In a 12 kV load break switch, a latch props the charged spring drive. This link carries the trip shaft's stroke up to the latch and lifts it.

Datum: the axis of the pin in the trip shaft's arm, at rest; positions in mm.

- Pin: 6 diameter. It rises 5.7 and sways about 0.2.
- Latch finger: 9 diameter, lying across the link, its axis 4.8 forward and 252.7 up when latched. It moves 2.4 forward as it is lifted.
- The handle's cam and the crank also lift the finger, by 6.7 and more. The link must not follow or hinder it.
- A fixed M8 bolt, 44.8 forward and 268.7 up, guides the upper end. It leaves 3.6 along its axis for the link.
- Thrust: 204 N (80 N coil peak x 56/22).
- Room: a 20 diameter bar passes in front, its axis 27.2 forward and 120.7 up. A 21 diameter spacer that turns with the handle also comes up to the link's front; at its nearest its axis is 21.3 forward and 211.8 up. The mounting face is 7.2 behind the pin.
- Dust, occasional condensation, −5 to +40 °C.
- 1,200 a year.

The link only pushes, so it is a strut, and the latch must be able to leave it upward. Both follow from one flat profile, laser cut from 3 mm S235 and blackened, with no bends.

The finger lies on an open shoulder 248.2 mm above the pin. Nothing covers it, so the handle's cam can lift the latch alone. The shoulder is flat and lets the finger slide forward as it rises.

Buckling matters more than stress. Even taken as 10 x 3 mm throughout, the strip holds π² x 210,000 x 22.5 / 248² = 758 N against 204 N. It widens to about 19 mm at mid-height, and still clears the passing bar by 2.4 mm. Above that it narrows again, and clears the handle's spacer by 1.9 mm at rest and 1.5 mm when lifted.

The head reaches forward to the guide bolt. Its slot is 8.4 mm wide and lets the link rise 7 mm, 1.3 mm more than the stroke. At 3 mm thick the link has 0.6 mm of play along the bolt. A 13 mm eye with a 6.2 mm hole takes the pin.

CAD program (FreeCAD, mm):

```python
"""Trip link. About its foot. The shoulder lifts the latch, which can also rise alone; the slot runs on the guide's bolt."""

import math
import FreeCAD as App
import Part
from FreeCAD import Vector

X = Vector(1, 0, 0)


def polar(radius, angle):
    """(y, z) at a radius and an angle about a shaft."""
    return -radius * math.cos(math.radians(angle)), radius * math.sin(math.radians(angle))


def plus(a, b):
    return a[0] + b[0], a[1] + b[1]


def minus(a, b):
    return a[0] - b[0], a[1] - b[1]


SHEET = 3
MAIN = (-64, 333)
TRIP = (-29, 171)
TIE_R = 53
TIE_ANGLE = -124
TIE = polar(TIE_R, TIE_ANGLE)
LATCH_FINGER = (52, 88)
LATCH_FINGER_D = 9
TRIP_ARM_PIN = polar(22, 187)
TRIP_LINK_FOOT = plus(TRIP, TRIP_ARM_PIN)
LINK_BOLT = (-52, 437)
LINK_LIFT = 7


def outline(points):
    """A polygon of (y, z), facing +x; a third number rounds that corner."""
    corners = [Vector(0, p[0], p[1]) for p in points]
    rounds = []
    for i, p in enumerate(points):
        corner = corners[i]
        if len(p) == 2:
            rounds.append((corner, None, corner))
            continue
        r = p[2]
        back = (corners[i - 1] - corner).normalize()
        on = (corners[(i + 1) % len(corners)] - corner).normalize()
        half = back.getAngle(on) / 2
        start = corner + back * (r / math.tan(half))
        end = corner + on * (r / math.tan(half))
        middle = corner + (back + on).normalize() * (r / math.sin(half) - r)
        rounds.append((start, middle, end))
    edges = []
    for (start, middle, end), following in zip(rounds, rounds[1:] + rounds[:1]):
        if middle is not None:
            edges.append(Part.Arc(start, middle, end).toShape())
        edges.append(Part.LineSegment(end, following[0]).toShape())
    return Part.Face(Part.Wire(edges))


def slot(r, low, high):
    """An upright slot between two (y, z) centres, facing +x."""
    a, b = Vector(0, *low), Vector(0, *high)
    across, up = Vector(0, r, 0), Vector(0, 0, r)
    return Part.Face(Part.Wire([
        Part.Arc(a - across, a - up, a + across).toShape(),
        Part.LineSegment(a + across, b + across).toShape(),
        Part.Arc(b + across, b + up, b - across).toShape(),
        Part.LineSegment(b - across, a - across).toShape(),
    ]))


shoulder, (y, z) = MAIN[1] + LATCH_FINGER[1] - LATCH_FINGER_D / 2, LINK_BOLT
head = [(-4, shoulder, 2), (y + 11, shoulder, 4), (y + 11, z + 11, 8), (y - 11, z + 11, 8), (y - 11, shoulder, 10), (-15, shoulder - 20, 10), (-22, MAIN[1] + TIE[1], 40)]

link = outline([(-5, 0), (5, 0), *[(*minus(p, TRIP_LINK_FOOT), p[2]) for p in head]]).extrude(X * SHEET)
link = link.fuse(Part.makeCylinder(13 / 2, SHEET, Vector(0, 0, 0), X)).removeSplitter()
link = link.cut(slot(4.2, minus((y, z - LINK_LIFT), TRIP_LINK_FOOT), minus((y, z + 0.5), TRIP_LINK_FOOT)).extrude(X * SHEET))
link = link.cut(Part.makeCylinder(6.2 / 2, SHEET + 2, Vector(-1, 0, 0), X))

result = link.removeSplitter()
Part.show(result)
```
